This wall closes the back of a breaker's cradle, 348 mm wide inside, and carries the busbar terminals into which the breaker plugs.

Origin: middle of the cradle, mid-height of the contacts, front face of the side tabs; y forward.
- Contacts: x -95, 0, 95; z ±48.
- Terminals, 60 x 15, bent to an inside radius of 15: legs enter from behind to y 25. Their upright parts bear at y -5, with M8 screws 15 either side of each pole, z ±113.
- A contact cluster round each leg, middle at y 27, floats 1 up and down: fingers 35 deep, 37 x 37 over all, in a cage 44 wide, 68 high and 2 thick.
- Side tabs: M6 at x ±160, z ±100.
- Hold-in hooks, x 146 to 151 each side and z -12 to 30, go in from behind and turn on pins 10 x 20 at y 21, z 0. Each pulls forward with 8 kN in a short circuit.
- Shutter mask at y 45: M5 at x ±161, z 0 and 60.
- 690 V, 12 kV impulse, 14 to earthed metal.
- 2,000 a year; tools must pay within two years.

The wall must insulate, carry 16 kN from two hooks and hold six floating clusters. One compression moulding in BMC does all three. Cut from laminate, a body 45 deep with six pockets would need long machining; a mould serves 4,000 walls in two years.

Each cluster pocket is 44.8 x 70.4 at its mouth and 36 deep, so the cluster floats but stays upright. A mouth 70 high would let it float too little: at the cage, up to 19 deep, the draft takes 19 x tan 0.5° = 0.17 off each end, which would leave 0.83 of the 1 asked. With 70.4 the float is 1.2 - 0.17 = 1.03. The terminals bear on pads 5 proud of the rear face. Their M8 inserts are live, so each sits in a blind boss with 4 mm of BMC in front.

The wall stays thick round the hooks' pins. Each pin bears on about 12 mm beside its hook: 8 kN / (12 x 10) = 67 MPa. Between the poles, two ribs 12 high carry the pull across. Elsewhere it is cored, to skins of 6 in front or 5 behind.

The walls have 0.5° of draft. The M6 inserts at the side tabs may see 4 kN each, to be tested.

The part in CadQuery (millimetres):

```python
"""Rear wall. Here y runs rearward, and the brief's origin lies at y 349, z 232."""

import cadquery as cq

SIDES = (-1, 1)
DRAFT = 0.5
WALL_FILLET = 2.5
PLAY = 0.2  # between the wall and each side of the cradle, and at the inner end of each hook's pin
CLEAR = {3: 3.4, 4: 4.5, 5: 5.5, 6: 6.6, 8: 9}
INSERT = {4: (5.6, 6), 5: (7, 8), 6: (8, 8), 8: (11, 12)}  # outside, length
POLE_PITCH = 95
POLES = (-POLE_PITCH, 0, POLE_PITCH)
SIDE_OUT, SIDE_T = 177, 3
SIDE_IN = SIDE_OUT - SIDE_T
SIDE_REAR = 352
WALL_TABS_Z, WALL_SCREW_X = (132, 332), 160
WALL_SCREWS = [(s * WALL_SCREW_X, z) for s in SIDES for z in WALL_TABS_Z]
BAR_W = 60
BAR_T = 15
MID_Z, STAB_RISE = 232, 48  # mid-height of the breaker's contacts (stabs), and how far they lie above and below it
LINE_Z, LOAD_Z = MID_Z + STAB_RISE, MID_Z - STAB_RISE
STABS = [(x, z) for z in (LINE_Z, LOAD_Z) for x in POLES]
TERMINAL_Y = 354
TERMINAL_SCREW = (15, 65)
TERMINAL_SEATS = [(x, MID_Z + up * (STAB_RISE + TERMINAL_SCREW[1])) for up in (1, -1) for x in POLES]
TERMINAL_SCREWS = [(x + s * TERMINAL_SCREW[0], z) for x, z in TERMINAL_SEATS for s in SIDES]
WALL_Y, WALL_Z = (304, SIDE_REAR - SIDE_T), (84, 380)
CLUSTER_Y = 322
CLUSTER_L = 35
CAGE_W = 44
CAGE_H = 68
CAGE_FLOAT = 1
CLUSTER_FLOOR, BOSS_END_Y = CLUSTER_Y + CLUSTER_L / 2 + 0.5, TERMINAL_Y - 21  # the bosses close the live inserts' seats with a floor of 4
SHUTTER_GUIDES, GUIDE_SEAT_Y = [(s * 161, z) for s in SIDES for z in (MID_Z, 292)], 340
HOLD_IN_X = (146, 151)
HOLD_IN_PIVOT = (328, MID_Z)
HOLD_IN_SLOT, HOLD_IN_PIVOT_X = (217, 264), (138, 158)  # its way through wall and mask; its pivot, which a shutter screw keeps in


def span(pair):
    return pair[1] - pair[0]


def middle(pair):
    return sum(pair) / 2


def around(centres, wide, high, radius=0):
    """Equal rectangles round their centres (x, z)."""
    sketch = cq.Sketch().push(centres).rect(wide, high).reset()
    return sketch.vertices().fillet(radius).reset() if radius else sketch


def discs(centres, d):
    return cq.Sketch().push(centres).circle(d / 2).reset()


def pad(sketch, start, end, draft=DRAFT, radius=0):
    """Extrudes a sketch (x, z) from start to end along y; with draft it narrows on the way, and a radius rounds the far end."""
    solid = cq.Workplane("XZ", origin=(0, start, 0)).placeSketch(sketch).extrude(start - end, taper=draft)
    if radius:
        solid = solid.faces(">Y" if end > start else "<Y").edges().fillet(radius)
    return solid


def roots(part, y):
    """The edges round all that stands on a piece's flat faces at y."""
    return [edge for face in part.faces("|Y").vals() if abs(face.Center().y - y) < 1e-6 for wire in face.innerWires() for edge in wire.Edges()]


def insert_seats(part, d, centres, face):
    """Straight seats for inserts, and room beyond them for the screws' tips."""
    outside, length = INSERT[d]
    part = part.cut(pad(discs(centres, outside), face, face - length - 0.5, draft=0))
    return part.cut(pad(discs(centres, d + 0.6), face - length, face - length - 5))


front, rear = WALL_Y
ways = [(x, z, 1 if z > MID_Z else -1) for x, z in STABS]

cores = (
    cq.Sketch()
    .push([(x, MID_Z) for x in POLES])
    .rect(64, 16)
    .push([(x + s * 30.5, z + up * 26) for x, z in STABS for s in SIDES for up in SIDES])
    .rect(7, 18)
)
for x, wide, heights in (
    (POLE_PITCH / 2, 19, ((91, 213), (225, 239), (251, 373))),  # two ribs carry the hold-in hooks' pull across
    (141, 16, ((91, HOLD_IN_SLOT[0] - 6), (HOLD_IN_SLOT[1] + 6, 373))),
    (161, 14, ((91, 122), (142, 212), (252, 282), (302, 322), (342, 373))),
):
    for zs in heights:
        cores = cores.push([(s * x, middle(zs)) for s in SIDES]).rect(wide, span(zs))
cores = cores.reset().vertices().fillet(3).reset()

wall = pad(around([(0, middle(WALL_Z))], 2 * (SIDE_IN - PLAY), span(WALL_Z)), front, rear)
wall = wall.faces(">Y").edges("|Z").chamfer(2.5)
wall = wall.union(pad(around(TERMINAL_SEATS, BAR_W, 40, 3), rear, TERMINAL_Y))
wall = wall.newObject(roots(wall, rear)).fillet(WALL_FILLET)

hold_in_mid = middle(HOLD_IN_X)
wall = (
    wall.cut(pad(around([(s * (hold_in_mid + 180) / 2, middle((HOLD_IN_SLOT[0], MID_Z + 15))) for s in SIDES], 180 - hold_in_mid, MID_Z + 15 - HOLD_IN_SLOT[0]), rear, GUIDE_SEAT_Y))
    .cut(pad(around(STABS, CAGE_W + 0.8, CAGE_H + 2 * CAGE_FLOAT + 0.4, 2), front, CLUSTER_FLOOR, radius=1.5))  # the 0.4 makes up for the draft as far in as the cage
    .cut(pad(around(STABS, BAR_W + 2, BAR_T + 2, 1.5), front, CLUSTER_FLOOR))
    .cut(pad(around([(x, z + up * 9) for x, z, up in ways], CAGE_W + 0.8, 9), front, CLUSTER_FLOOR))  # the fillets stop short of the terminals' windows
    .cut(pad(around([(x, z + up * 2) for x, z, up in ways], BAR_W + 2, 21, 1.5), rear, CLUSTER_FLOOR))
    .cut(pad(around([(x, z + up * 67) for x, z, up in ways], 64, 52, 3), front, rear - 5, radius=WALL_FILLET))
)

wall = wall.union(pad(discs(TERMINAL_SCREWS, 21), rear - 5, BOSS_END_Y))
wall = wall.newObject(roots(wall, rear - 5)).fillet(WALL_FILLET)

wall = (
    wall.cut(pad(cores, rear, front + 6, radius=WALL_FILLET))
    .cut(pad(around(WALL_SCREWS, 13, 11, 3), front, rear - 17, radius=WALL_FILLET))
    .cut(pad(discs(SHUTTER_GUIDES, CLEAR[5] + 0.6), front, GUIDE_SEAT_Y))
    .cut(pad(discs(SHUTTER_GUIDES, 11), rear, GUIDE_SEAT_Y))
    .cut(pad(around([(s * hold_in_mid, middle(HOLD_IN_SLOT)) for s in SIDES], span(HOLD_IN_X) + 2 * 0.6, span(HOLD_IN_SLOT), 2), rear, front))
    .cut(pad(discs(SHUTTER_GUIDES[::2], CLEAR[5] + 0.5), GUIDE_SEAT_Y, HOLD_IN_PIVOT[0]))  # these holes cross the pivots' seats, and are cored from both sides
)
for s in SIDES:
    seat_x = HOLD_IN_PIVOT_X[0] - PLAY
    wall = wall.cut(cq.Workplane("YZ", origin=(s * seat_x, 0, 0)).pushPoints([HOLD_IN_PIVOT]).circle(10.1 / 2).extrude(s * (SIDE_IN - seat_x)))
wall = insert_seats(wall, 6, WALL_SCREWS, rear)
wall = insert_seats(wall, 8, TERMINAL_SCREWS, TERMINAL_Y)

result = wall
```
